The thumb works this part to shut a file's rings. Take the pivot as origin, x toward the handle and y up, with the rings shut.

It turns on a 5 mm shoulder beside a fixed upright. It carries a roller on a pin centred at (−1.9, −13.9). The pin's tail is 2.8 mm, and nothing may stand proud on the upright's side. The roller pushes up with as much as 70 N.

Shut, the part must land on a surface at y = −20.2, from x = 32 to 40. Lifted 55°, it must stop under a fixed lug 1.2 mm thick, centred at x = 11, with its underside at y = −1.6.

The thumb may need 15 N at most, and may push or lift with 30 N at either stop. There is room to x = 100, and 15 mm sideways from the upright. Indoors, bare hands; 1,000,000 a year.

Everything but the thumb pad lies in one plane, so I stamp the lever from 2 mm S235 strip in a progressive die and plate it with nickel. Both stop faces are part of the outline: a flat under the handle, and a sloping throat that meets the lug at 55°.

The roller's arm is 14 mm. The handle reaches 84 mm, which puts the middle of the pad at 75.5 mm. Even 70 N on the whole arm then needs only 70 × 14/75.5 = 13 N.

Lifting with 30 N against the lug bends the handle's root by 30 × 68.8 = 2,064 Nmm. It is 6.48 mm deep there, so the stress is 148 MPa.

The pad, 17 × 11 mm, is folded over away from the upright. The pivot hole has 0.2 mm of play, and the pin's hole is countersunk to 4.2 mm so that its tail can finish flush.

The model, in OpenSCAD:

```openscad
// Lever.

$fn = 96;
eps = 0.01;

// The point (x, y), turned about the origin.
function turned(x, y, angle) =
    [x * cos(angle) - y * sin(angle), x * sin(angle) + y * cos(angle)];

PITCH = 80;  // ISO 838: 6 mm holes, 80 apart, 12 from the paper's edge
WIRE = 4;
BASE_T = 1.2;
RIB_W = 7.5;
RIB_H = 1.6;
CRANK_Z = 4;
PIVOT_RIVET = [10, 5, 3.6, 1.5];
ROLLER_PIN = [6, 3.8, 2.8, 1.2];
SINK_D = 4.2;
PIVOT_PLAY = 0.2;
ROLLER_PLAY = 0.25;
ROLLER_WAIST = 6.5;
ARM = 14;
OVER_CENTRE = 8;
SWING = 55;
LEVER_T = 2;
LEVER_HEAD = 10;
LEVER_L = 84;
LEVER_TIP = 5;
LEVER_R = 4.5;
PADDLE_L = 17;
PADDLE_W = 11;
PADDLE_BEND = 2;
PADDLE_R = 3;
ELBOW = turned(0, -ARM, -OVER_CENTRE);  // the roller's pin, from the pivot
LEVER_Z = CRANK_Z + (WIRE + ROLLER_WAIST - ROLLER_PLAY) / 2 - ELBOW.y;
PIVOT_X = 4;
PIVOT_HOLE = PIVOT_RIVET[1] + PIVOT_PLAY;
STOP_X = 11;
STOP_Z = -1.5;
CROWN = turned(LEVER_HEAD / 2, LEVER_HEAD / 2, -OVER_CENTRE);
NAPE = turned(-LEVER_HEAD / 2, LEVER_HEAD / 2, -OVER_CENTRE);
HEEL = turned(-LEVER_HEAD / 2, -LEVER_HEAD / 2 - ARM, -OVER_CENTRE);
THROAT = [for (x = [-3, 3]) turned(STOP_X + x, STOP_Z - PIVOT_PLAY / 2, -SWING)];  // meets the lug when open
LEVER_TOP = THROAT[1].y;
GROUND = BASE_T + RIB_H - LEVER_Z;  // shut, the handle lies on a rib of the base
LEVER_OUTLINE = [
    for (p = [THROAT[1], THROAT[0]]) [p.x, p.y, 2],
    for (p = [CROWN, NAPE, HEEL]) [p.x, p.y, LEVER_R],
    for (x = [-RIB_W / 2, RIB_W / 2]) [PITCH / 2 - PIVOT_X + x, GROUND, 10],
    [LEVER_L, LEVER_TOP - LEVER_TIP, 2],
    [LEVER_L, LEVER_TOP, 0]
];

function unit(v) = v / norm(v);

// Points along an arc; a negative sweep runs clockwise.
function arc(centre, r, start, sweep) =
    let (n = max(1, ceil(abs(sweep) * $fn / 360)))
    [for (i = [0:n]) let (a = start + sweep * i / n) centre + r * [cos(a), sin(a)]];

// The corner p between its neighbours a and b, rounded; the outline runs counterclockwise.
function corner(a, p, b, r) =
    let (
        u = unit(a - p),
        v = unit(b - p),
        side = u.x * v.y - u.y * v.x < 0 ? 1 : -1,
        turn = 180 - acos(u * v),
        centre = p + unit(u + v) * r / cos(turn / 2)
    )
    arc(centre, r, atan2(-u.y, -u.x) - 90 * side, side * turn);

// An outline from corners (x, y, radius).
module outline(corners) {
    n = len(corners);
    points = [for (c = corners) [c.x, c.y]];
    polygon([
        for (i = [0:n - 1])
            each corners[i][2] == 0
                ? [points[i]]
                : corner(points[(i + n - 1) % n], points[i], points[(i + 1) % n], corners[i][2])
    ]);
}

// The side view of the thumb pad: a bend from the plate's edge, then straight up.
module fold(radius, thickness, height) {
    centre = [0, thickness + radius];
    polygon(concat(
        [[-eps, 0]],
        arc(centre, radius + thickness, -90, 90),
        [[radius + thickness, height], [radius, height]],
        arc(centre, radius, 0, -90),
        [[-eps, thickness]]
    ));
}

// The front view of the thumb pad, with its upper corners rounded.
module pad_front() {
    hull() {
        translate([-PADDLE_L / 2, -eps])
            square([PADDLE_L, PADDLE_W - PADDLE_R + eps]);
        for (side = [-1, 1])
            translate([side * (PADDLE_L / 2 - PADDLE_R), PADDLE_W - PADDLE_R])
                circle(r = PADDLE_R);
    }
}

// Stamped flat; only the thumb pad is folded over
paddle_x = LEVER_L - PADDLE_L / 2;

module lever() {
    difference() {
        linear_extrude(LEVER_T)
            outline(LEVER_OUTLINE);
        translate([0, 0, -eps])
            cylinder(h = LEVER_T + 2 * eps, d = PIVOT_HOLE);
        translate([ELBOW.x, ELBOW.y, -eps]) {
            cylinder(h = LEVER_T + 2 * eps, d = ROLLER_PIN[2]);
            cylinder(h = SINK_D / 2 + eps, r1 = SINK_D / 2 + eps, r2 = 0);
        }
    }
}

module paddle() {
    intersection() {
        rotate([90, 0, 90])
            linear_extrude(PADDLE_L + 2, center = true)
                fold(PADDLE_BEND, LEVER_T, PADDLE_W + 1);
        rotate([90, 0, 0])
            linear_extrude(2 * (PADDLE_BEND + LEVER_T + 1), center = true)
                pad_front();
    }
}

union() {
    lever();
    translate([paddle_x, LEVER_TOP, 0])
        paddle();
}
```
